Four times in each rack cabinet, 12,000 times a year, a sprung hinge pin must slide inside the corner of a door. The door is a 19 mm deep tray of 1.2 mm sheet with 2 mm inside bend radius. The 6 mm pin lies 10 mm behind the door's front face and 8 mm from its side edge. It carries two 2 mm cross pins, 13.5 mm apart between centres, and must be stopped after 10 mm of travel each way. The piece to be designed guides and stops the pin, starting 16 mm from the door's end. It also backs up the spring, which is 39.4 mm long as fitted, pushes with 11 to 21 N and sits on a 1.6 mm washer against the inner cross pin. The pin's side load on it is about 40 N. In the lower corners it also carries an earth stud with a 13 mm flange, 25 mm inboard of the pin.

A U-shaped bracket does all three jobs. Its base is spot welded to the door's face, and its two ears hold the pin in 6.4 mm holes. The outer ear stands between the cross pins: 13.5 less 2 for the pins and 1.5 for the sheet leaves the 10 mm stroke, which fixes the thickness. Between the ears are 43 mm, the sum of cross pin, washer and fitted spring, so the overall length is 46 mm.

The 44 mm width starts where the door's side bend ends and leaves a flat seat for the stud. Ears 17.5 mm high stay inside the tray. The hole's edge keeps 3.1 mm from the bend, about two thicknesses, so folding doesn't pull it oval. DC01 suits both bending and welding, and this quantity pays for a progressive die. The ears' free corners are rounded to 2 mm, because fingers reach in here.

The part in OpenSCAD (millimetres):

```openscad
// Pin guide.
//
// The origin is the middle of the face welded to the door, 1.2 mm behind the door's front.
// X points to the door's side edge by the pin, Y runs along the pin, Z points to the front.

$fn = 96;

DOOR_W = 595;
DOOR_T = 1.2;
PIN_X = DOOR_W / 2 - 8;
PIN_DEEP = 10;
PIN_HOLE = 6.4;
GUIDE_L = 46;
GUIDE_W = 44;
GUIDE_H = 17.5;
GUIDE_T = 1.5;
GUIDE_R = 1;
GUIDE_X = 272.3;
GUIDE_CORNER = 2;

eps = 0.01;

// The points of an arc, counterclockwise.
function arc(center, radius, from, to) =
    [for (a = [from : 360 / $fn : to]) center + radius * [cos(a), sin(a)]];

// A rectangle that stands on y = 0, with its two top corners rounded.
module round_top(width, height, radius) {
    x = width / 2 - radius;
    y = height - radius;
    polygon(concat(
        [[-width / 2, 0], [width / 2, 0]],
        arc([x, y], radius, 0, 90),
        arc([-x, y], radius, 90, 180)
    ));
}

// A channel along X, open below, with its top at z = 0.
module channel(length, width, depth, t, radius) {
    rotate([90, 0, 90])
        linear_extrude(height = length, center = true)
            difference() {
                translate([0, -depth])
                    round_top(width, depth, radius + t);
                translate([0, -depth - eps])
                    round_top(width - 2 * t, depth - t + eps, radius);
            }
}

// The guide seen along Y, with its lower corners rounded.
module side_outline() {
    translate([0, eps])
        rotate(180)
            round_top(GUIDE_W, GUIDE_H + eps, GUIDE_CORNER);
}

module guide() {
    intersection() {
        channel(GUIDE_W + 2 * eps, GUIDE_L, GUIDE_H + eps, GUIDE_T, GUIDE_R);
        rotate([90, 0, 0])
            linear_extrude(height = GUIDE_L + 2 * eps, center = true)
                side_outline();
    }
}

module pin_hole() {
    translate([PIN_X - GUIDE_X, 0, DOOR_T - PIN_DEEP])
        rotate([90, 0, 0])
            cylinder(d = PIN_HOLE, h = 2 * GUIDE_L, center = true);
}

difference() {
    guide();
    pin_hole();
}
```
